In a miniature air cylinder, this part turns air pressure into a 5 mm stroke. Positions are measured from the piston's front stop face, forward positive, rod retracted.

- Bore 6 mm; stop wall at +5 mm, rear stop at −3.5 mm. Air arrives at the bore's rim and must start the piston from either stop. A notch in the stop wall, 2.5 mm wide and 0.2 mm deep, lets it under the piston's front face.
- Guide hole 4.005 mm, from +5.3 to +9.7 mm; the body ends at +12.2 mm. A 4 mm rod seal sits in front of the guide.
- Piston seal: 6 × 4 × 0.9 mm, centred at −1.65 mm.
- Front end: male M3 for a 3 mm tapped plate and a 2.4 mm nut, held by a spanner while tightening.
- Blows from a 130 g load: 830 N pulling, 530 N pushing. Side load 1 N.
- Mass under 2 g.
- Unoiled, slightly moist air, −10 to +60 °C.
- Fitted from the rear, through the rod seal. A thin sleeve covers thread and flats there to protect the seal's lips; it is put into the seal from the front, as the guide has no room for it.
- Quantity: 5,000 a year.

The blows pass through the whole part, so rod and piston are turned as one from cold-drawn 303 stainless, which also resists moist air. A 0.3 mm fillet joins them.

Solid, it would weigh about 2.4 g. A 2.5 mm blind hole from the rear removes about 0.6 g, leaves 0.73 mm of wall, and ends before the full section of the hole reaches the spanner flats.

The piston is 5.75 mm across, so its lands clear the bore when the rod tilts in its guide. A 4 mm boss behind it makes the rear stop and leaves a ring where air can act. At the front the stop wall's notch lets the air in, so the piston's face stays flat.

The rod is ground to 3.97 mm for the guide and seal, with a 20° lead-in at the front. The M3 stud is 7.5 mm long, including 6 mm of full thread. Its 2.3 mm relief is the weakest section, at 830 / 4.15 = 200 MPa, so it is fully rounded.

The part in FreeCAD (millimetres):

```python
"""Piston rod. Rod and piston in one. Origin: the piston's front face, which stops the outstroke."""

import math
import FreeCAD as App
import Part
from FreeCAD import Vector

BORE = 6
ROD = 4
THREAD = 3
SEAL_ANGLE = 20
SEAL_SLOPE = math.tan(math.radians(SEAL_ANGLE))
LENGTH = 19.5
EDGE_BREAK = 0.1
LEAD_IN = 0.3
CLIP_EDGE = 0.6
PISTON = BORE - 0.25  # its lands stay clear of the bore when the rod tilts in its guide
PISTON_LENGTH = 2.7
PISTON_LAND = 1.1  # ahead of the groove; it takes the blow at the end of the outstroke
PISTON_FILLET = 0.3
PISTON_GROOVE = 4
PISTON_GROOVE_WIDTH = 1.1
BOSS = 4
BOSS_LENGTH = 0.8
COVER_LENGTH = 2.6
CLIP_THICKNESS = 0.6
CLIP_DEPTH = LENGTH - CLIP_EDGE
COVER_DEPTH = CLIP_DEPTH - CLIP_THICKNESS - COVER_LENGTH
PISTON_DEPTH = COVER_DEPTH - BOSS_LENGTH - PISTON_LENGTH
ROD_GROUND = ROD - 0.03
ROD_OUT = 3
ROD_LENGTH = PISTON_DEPTH + ROD_OUT
STUD_LENGTH = 7.5
TIP = 2.4  # the thread's core stands out as a short plain end
TIP_LENGTH = 0.2
THREAD_CHAMFER = (THREAD - TIP) / 2
RELIEF = 2.3
RELIEF_RADIUS = 0.5
SEAL_LEAD_IN = 0.5
SHOULDER = ROD_GROUND - 2 * SEAL_LEAD_IN * SEAL_SLOPE
FLATS = 3.5  # for a 3.5 mm open-ended spanner
FLATS_LENGTH = 2.5
ROD_HOLE = 2.5  # blind, from the piston's end, for a low moving mass
ROD_HOLE_DEPTH = 16
DRILL_POINT = 118

back, end = -PISTON_LENGTH - BOSS_LENGTH, ROD_LENGTH + STUD_LENGTH
point = ROD_HOLE / 2 / math.tan(math.radians(DRILL_POINT / 2))

# Piston, with its seal groove
piston = Part.makePolygon([
    Vector(0, 0, back),
    Vector(BOSS / 2, 0, back),
    Vector(BOSS / 2, 0, -PISTON_LENGTH),
    Vector(PISTON / 2 - EDGE_BREAK, 0, -PISTON_LENGTH),
    Vector(PISTON / 2, 0, EDGE_BREAK - PISTON_LENGTH),
    Vector(PISTON / 2, 0, -PISTON_LAND - PISTON_GROOVE_WIDTH),
    Vector(PISTON_GROOVE / 2, 0, -PISTON_LAND - PISTON_GROOVE_WIDTH),
    Vector(PISTON_GROOVE / 2, 0, -PISTON_LAND),
    Vector(PISTON / 2, 0, -PISTON_LAND),
    Vector(PISTON / 2, 0, -LEAD_IN),
    Vector(PISTON / 2 - EDGE_BREAK, 0, 0),
    Vector(ROD_GROUND / 2 + PISTON_FILLET, 0, 0),
])
fillet_mid = PISTON_FILLET * (1 - math.sqrt(0.5))
fillet = Part.Arc(
    Vector(ROD_GROUND / 2 + PISTON_FILLET, 0, 0),
    Vector(ROD_GROUND / 2 + fillet_mid, 0, fillet_mid),
    Vector(ROD_GROUND / 2, 0, PISTON_FILLET),
).toShape()
shank = Part.makePolygon([
    Vector(ROD_GROUND / 2, 0, PISTON_FILLET),
    Vector(ROD_GROUND / 2, 0, ROD_LENGTH - SEAL_LEAD_IN),
    Vector(SHOULDER / 2, 0, ROD_LENGTH),
    Vector(RELIEF / 2 + RELIEF_RADIUS, 0, ROD_LENGTH),
])

# Fully rounded thread relief
relief_x = RELIEF / 2 + RELIEF_RADIUS
relief_end = ROD_LENGTH + RELIEF_RADIUS + math.sqrt(RELIEF_RADIUS**2 - (relief_x - THREAD / 2)**2)
relief = Part.Arc(
    Vector(relief_x, 0, ROD_LENGTH),
    Vector(RELIEF / 2, 0, ROD_LENGTH + RELIEF_RADIUS),
    Vector(THREAD / 2, 0, relief_end),
).toShape()
stud = Part.makePolygon([
    Vector(THREAD / 2, 0, relief_end),
    Vector(THREAD / 2, 0, end - TIP_LENGTH - THREAD_CHAMFER),
    Vector(TIP / 2, 0, end - TIP_LENGTH),
    Vector(TIP / 2, 0, end),
    Vector(0, 0, end),
    Vector(0, 0, back),
])
profile = Part.Wire(piston.Edges + [fillet] + shank.Edges + [relief] + stud.Edges)
rod = Part.Face(profile).revolve(Vector(0, 0, 0), Vector(0, 0, 1), 360)

# Lightening hole
profile = Part.makePolygon([
    Vector(0, 0, back),
    Vector(ROD_HOLE / 2 + EDGE_BREAK, 0, back),
    Vector(ROD_HOLE / 2, 0, back + EDGE_BREAK),
    Vector(ROD_HOLE / 2, 0, back + ROD_HOLE_DEPTH),
    Vector(0, 0, back + ROD_HOLE_DEPTH + point),
    Vector(0, 0, back),
])
rod = rod.cut(Part.Face(profile).revolve(Vector(0, 0, 0), Vector(0, 0, 1), 360))

# Spanner flats
for side in (-1, 1):
    corner = Vector(side * (FLATS + ROD) / 2 - ROD / 2, -ROD / 2, ROD_LENGTH - FLATS_LENGTH)
    rod = rod.cut(Part.makeBox(ROD, ROD, FLATS_LENGTH, corner))

result = rod
Part.show(result)
```
